The patient feels only this part of a magnetic therapy applicator: the round front half of its casing. Datum: the applicator's axis, depth measured back from the skin, in mm.

- Rear half: meets it at depth 11, Ø162 outside, Ø156 inside; the two are bonded and must centre each other.
- A live coil at 1.8 kV lies behind. Its copper may be at most 6 from the skin, and its resin and an insulating disc, Ø120, bonded to this shell, take 2.5 of that.
- A small board, 32 × 12, rests at depth 12.4, centred 68 from the axis on the side away from the hose. Two 2.9 mm tapping screws hold it, 12 to each side of its centre.
- Load: 18 N on the face.
- Up to 41 °C, disinfectant, flame class V0.
- 200 a year; no sharp edges or marks on the skin side.

Field strength wants a thin face, insulation a thick one. I use 3 mm, which puts the copper at 5.5 mm. The shell must be closed, non-conducting and smooth, so it is moulded in PC-ABS V0. The board's posts come with the moulding, which helps to pay for the tool.

The edge toward the patient is rounded to R7 outside and R3 inside. The rim leans in 1° from the seam for draft. At the seam it has a flat about 3 mm wide for the bond, and inside that twelve ribs, which run 3 mm past it. With 155.6 mm across, they enter the rear half with 0.2 mm all round and centre it. A lip all round would do that too, but the rim with its lip would be 4.8 mm thick beside a 3 mm face, and sink marks would be likely on the skin side. With ribs, the rim's inside opens to 155.4 mm at the seam, which leaves a 3.3 mm wall. The ribs are 1.5 mm deep. They are 1.8 mm wide at the face, 60 % of its thickness and the usual limit, and for draft they narrow to 1.4 mm at their ends.

Two posts rise 9.4 mm to the board, 5.5 mm across there and 5.9 mm at the root. Their 2.3 mm holes stop short of the face's own wall. That leaves the posts 1.8 mm of wall at the root, the same limit as for the ribs; posts of 6 mm at the board and 6.4 mm at the root would have 2.05 mm there, and could sink the face. The gate lies on the seam, so it leaves no mark on the skin side.

The model, in CadQuery:

```python
"""Face shell. z runs along the applicator's axis toward the patient, with the skin side at z = 71, so depth is 71 - z. The hose is on the +y side."""

import math
import cadquery as cq

HEAD_R = 81
SPLIT_Z = 60
FACE_Z = 71
HEAD_WALL = 3
HEAD_DRAFT = 1
LED_Y, LED_BOARD_Z, LED_SCREW_X = -68, 57, 12
BOARD_T = 1.6


def head_radius(z, inset=0.0):
    """The shells lean in from their seam."""
    return HEAD_R - inset - abs(SPLIT_Z - z) * math.tan(math.radians(HEAD_DRAFT))


rim, inside = HEAD_R - HEAD_WALL - 0.3, FACE_Z - HEAD_WALL
profile = [(0, FACE_Z), (head_radius(FACE_Z), FACE_Z), (HEAD_R, SPLIT_Z), (rim, SPLIT_Z), (rim - 0.15, inside), (0, inside)]
part = cq.Workplane("XZ").polyline(profile).close().revolve(360, (0, 0), (0, 1))
part = part.faces(">Z").edges("%CIRCLE").fillet(7)
part = part.faces("%PLANE").faces(">Z[-2]").edges("%CIRCLE").fillet(3)

# the ends of the ribs that centre the rear half, 155.6 across at the seam
rib_h = inside - SPLIT_Z + 3
spread = 2 * rib_h * math.tan(math.radians(HEAD_DRAFT))
rib = (
    cq.Workplane("XY", origin=(rim - 0.7, 0, SPLIT_Z - 3))
    .rect(1.5, 1.4)
    .workplane(offset=rib_h)
    .rect(1.5 + spread, 1.4 + spread)
    .loft(ruled=True)
)
for i in range(12):
    part = part.union(rib.rotate((0, 0, 0), (0, 0, 1), i * 30))

posts = [(s * LED_SCREW_X, LED_Y, LED_BOARD_Z + BOARD_T) for s in (-1, 1)]
for post in posts:
    cone = cq.Solid.makeCone(2.75, 2.95, inside - LED_BOARD_Z - BOARD_T, pnt=cq.Vector(*post))
    part = part.union(cq.Workplane(obj=cone))
for post in posts:
    part = part.cut(cq.Workplane("XY", origin=post).circle(2.3 / 2).extrude(9))

result = part
```
